In a prosthetic finger, one bar makes the middle joint bend whenever the knuckle bends. With the finger straight, and measured from the knuckle axle with x toward the fingertip and y toward the palm, the bar turns on a 2 mm pin in the knuckle at (5.4, −5) and on another in the fingertip at (39.2, 5). Both pins cross gaps 2.9 mm wide. The middle joint is at (35, 0), with a coil spring 6.75 mm across round it; the knuckle's axle is 4 mm thick. The bar must clear both through 90° of knuckle travel. Its worst load is a 50 N backward knock, 46 mm beyond the middle joint. Sweat reaches it, and 800 are needed a year.

The pins are 35.25 mm apart, and their line passes only 3.6 mm from the middle joint. A knock therefore pulls the bar with 50 × 46 / 3.6 = 640 N.

The spring reaches 3.4 mm from that joint, so a straight bar would run into it. The bar is cranked instead: its centreline lies 1.8 mm to the palm side at the fingertip end, and 1 mm the other way at the knuckle end, for more room at the axle when the finger is shut.

That offset costs bending. A section of 2.5 × 3.2 mm sees 640 / 8 = 80 MPa of tension and 640 × 1.8 / 4.27 = 270 MPa of bending. The sum of 350 MPa would yield 6061-T6; 7075-T6 bears it. A flat outline suits laser cutting from sheet. Both 2.05 mm eyes are then reamed in one jig, since their spacing sets the finger's motion, and the bar is anodised against sweat.

CAD program (CadQuery, mm):

```python
"""Short cross link. The origin is the knuckle's pin, at half the bar's thickness; x runs to the fingertip's pin, and y to the palm side."""

import math
import cadquery as cq

SHORT_LINK = 35
ANCHOR = (5.4, -5)  # cross link's pin in the knuckle
CRANK = (4.2, 5)  # cross link's pin in the distal link
PIN_D = 2
PLAY = 0.05
CROSS_T, CROSS_EYE, CROSS_BAR, CROSS_OFFSETS = 2.5, 5.4, 3.2, (1, 1.8)  # of 7075, for a 50 N knock on the straight finger


def cross_length(length):
    return math.dist(ANCHOR, (length + CRANK[0], CRANK[1]))


def cross_outline(length):
    """Cranked round the knuckle's axle at one end and the return spring at the other."""
    eye, half = CROSS_EYE / 2, CROSS_BAR / 2
    near, far = (
        [(3.8, half - offset, 2), (1.15, eye, 2.5), (-eye, eye, 2.6), (-eye, 0.15 - eye, 2.5), (4.6, -half - offset, 8)]
        for offset in CROSS_OFFSETS
    )
    return near + [(cross_length(length) - x, -y, radius) for x, y, radius in far]


length = SHORT_LINK
corners = cross_outline(length)

part = (
    cq.Workplane("XY")
    .polyline([(x, y) for x, y, radius in corners])
    .close()
    .extrude(CROSS_T / 2, both=True)
)
for x, y, radius in corners:
    part = part.edges(cq.selectors.NearestToPointSelector((x, y, 0))).fillet(radius)

result = (
    part.faces(">Z")
    .workplane(origin=(0, 0, 0))
    .pushPoints([(0, 0), (cross_length(length), 0)])
    .hole(PIN_D + PLAY)
)
```
